- Cushion on the back of a robot's pelvis: it softens falls and carries a leather skirt, glued along its top.
- Datum: the pelvis's rear wall, mid-width, at the height of the two hip roll axes; z up.
- Wall: 144 mm wide, up to z = 39. It is solid only from z = 9 to about z = 15. Above that it is a lattice; below, only the door's posts and a lug behind each horn's screws, about as wide as the horn, reach down, the lugs to z = -13.
- Hip blocks: they roll with the legs behind the wall's gaps, their screw heads 3.6 mm in from its outer face.
- Hip horns: at x = ±58, z = 0, with screw heads out to 13.4 mm radius that must stay reachable.
- Battery door: its top is at z = 8. The strap round its posts is 57 mm wide in all. The pack slides out to the rear.
- Battery plug: 23 mm long, at x = -58, its top at z = -22, glued to the pad. Plug and leads stand up to 11 mm off the wall, and the skirt must hang clear of them.
- The skirt curls inward above z = 21.
- Four a year.

The leads set the thickness. They stand 11 mm off the wall, so 15 mm of foam holds the skirt about 4 mm clear of them, and gives that depth to crush in a fall.

The pad runs from z = -22, where the plug is glued to its lower edge, up to z = 21, where the skirt starts to curl. It is 154 mm wide, 5 mm past the pelvis on each side, so the wall's corners do not land first.

The battery door cuts it into an arch. The opening is 59 mm wide, 1 mm clear of the strap on each side, and reaches up to the door's top; a 13 mm bridge above joins the halves and carries the skirt. Two 28 mm holes leave the horn screws open to a key.

The pad is glued to the wall's solid band and the bars above it. Below z = 9 the foam hangs free, 3.6 mm clear of the hip blocks' screw heads. A fall presses it onto them, so down there the blocks take the load, not the wall.

All of it is one flat outline, cut by knife from sheet foam, so no tool is needed.

CAD program (CadQuery, mm):

```python
"""Rear pad. Foam cushion under the rear skirt, cut out round the roll horns and the battery's door.
Drawn flat: x runs across and y up, with the hip roll axes at y = 30; z = 0 is the skirt's side, z = 15 lies on the wall."""

import cadquery as cq

LEG_X = 58
HIP_RISE = 30  # hip roll above hip pitch
LARGE_HORN = 28  # Dynamixel RX-64
WALL = 2  # tube wall
PELVIS_HALF = 72
PELVIS_TOP = 69
PELVIS_TUBE = 90
PELVIS_LOW = PELVIS_TOP - PELVIS_TUBE
BATTERY = (31, 80, 35)
BATTERY_PAD_T = 10
BATTERY_SQUEEZE = 1
SHEET = 1.5
CRADLE_Z = PELVIS_LOW + WALL
BATTERY_Z = CRADLE_Z + SHEET + BATTERY_PAD_T - BATTERY_SQUEEZE
DOOR_HALF, DOOR_POST, PACK_FUSE = 18.5, 8, (20, 16, 10)
DOOR_Z = BATTERY_Z - 1, BATTERY_Z + BATTERY[2] + PACK_FUSE[2] + 1.5
BATTERY_STRAP_T = 2
REAR_PAD_T = 15
REAR_ROLL_Z = 51
REAR_PAD_LOW = 8


def flip(points):
    """The mirror image of points about x = 0, in the opposite order."""
    return [(-p[0], *p[1:]) for p in reversed(points)]


door = DOOR_HALF + DOOR_POST + BATTERY_STRAP_T + 1
half = [(door, DOOR_Z[1]), (door, REAR_PAD_LOW), (PELVIS_HALF + 5, REAR_PAD_LOW), (PELVIS_HALF + 5, REAR_ROLL_Z)]
pad = (
    cq.Workplane("XY")
    .polyline(half + flip(half))
    .close()
    .extrude(REAR_PAD_T)
    .edges("|Z and (not >Y)")
    .fillet(4)
    .edges("|Z and >Y")
    .fillet(8)
    .faces(">Z")
    .workplane(origin=(0, 0, 0))
    .pushPoints([(-LEG_X, HIP_RISE), (LEG_X, HIP_RISE)])
    .hole(LARGE_HORN)
)

result = pad
```
